Two openings in the flat back of a robot's plastic shell give access to its electronics, and this part closes one of them and ventilates it. The opening is 90 wide and 400 high, with corners of 8. From its centre, M4 rivet nuts sit at (±40, ±210), with flanges 0.5 proud of the shell. An 80 mm fan, 25 deep, with holes on a 71.5 square, must be carried near one end; air also passes at the other end. The back plate of a moving antenna head runs past 30 in front of the shell. Screw tips stand 3 out of it toward the shell, and pass right over the two door screws nearer the robot's middle. A gap of 25 must stay free, screw heads of 2.2 included. Children's fingers must not reach the fan. 80 a year.

Of the 30 in front of the shell, 25 must stay, so flange, sheet and screw heads share 5. With 1.5 mm sheet they come to 0.5 + 1.5 + 2.2 = 4.2. That rules out a moulded or framed door, and a flat laser-cut aluminium plate with powder coating does the job. The antenna head's screw tips take 3 more, though: where they pass the door's screws, only 30 - 3 - 4.2 = 22.8 stays, 2.2 short of the 25. No thinner door makes up for that, so the designer of the head's arm is asked to make it 3 longer, which leaves 25.8.

At 110 x 440 it laps the opening by 10 at the sides and 20 at top and bottom, where the four screws sit.

The fan hangs on the door, centred 145 from the middle, so it comes out with the door. Eight slots of 60 x 4 lie in front of it, and the same field is cut at the other end for the air's second way. Webs of 4 stay between them. The blades turn only about 8 behind the door's face, and for children ISO 13857 asks for 20 behind a slot of 5, which would miss the demand for children's fingers by about 12. Behind slots of 4, 2 is enough. Each field is open over about 1890 mm², just over half of the fan's own ring. Slots of 5 would open two thirds of it, but half is still enough for cooling electronics.

Turned end for end, the same door puts its fan high or low.

CAD program (CadQuery, mm):

```python
"""Service door."""

import cadquery as cq

DOOR = (110, 440)
DOOR_T = 1.5
DOOR_R = 8
DOOR_SCREWS = [(x, y) for x in (-40, 40) for y in (-210, 210)]
FAN_PITCH = 71.5
FAN_Y = 145
CLEAR = {3: 3.4, 4: 4.5, 5: 5.5, 6: 6.6, 8: 9}


def grid(dx, dy):
    """The corners of a centred rectangle."""
    return [(sx * dx / 2, sy * dy / 2) for sx in (-1, 1) for sy in (-1, 1)]


door = (
    cq.Workplane("XY")
    .rect(*DOOR)
    .extrude(DOOR_T)
    .edges("|Z")
    .fillet(DOOR_R)
)

for y in (FAN_Y, -FAN_Y):
    slots = (
        cq.Workplane("XY", origin=(0, y, 0))
        .rarray(1, 8, 1, 8)
        .slot2D(60, 4)  # no wider, for children's fingers: the blades turn 8 behind the face
        .extrude(DOOR_T)
    )
    door = door.cut(slots)

screws = (
    cq.Workplane("XY")
    .pushPoints(DOOR_SCREWS + [(x, FAN_Y + y) for x, y in grid(FAN_PITCH, FAN_PITCH)])
    .circle(CLEAR[4] / 2)
    .extrude(DOOR_T)
)

result = door.cut(screws)
```
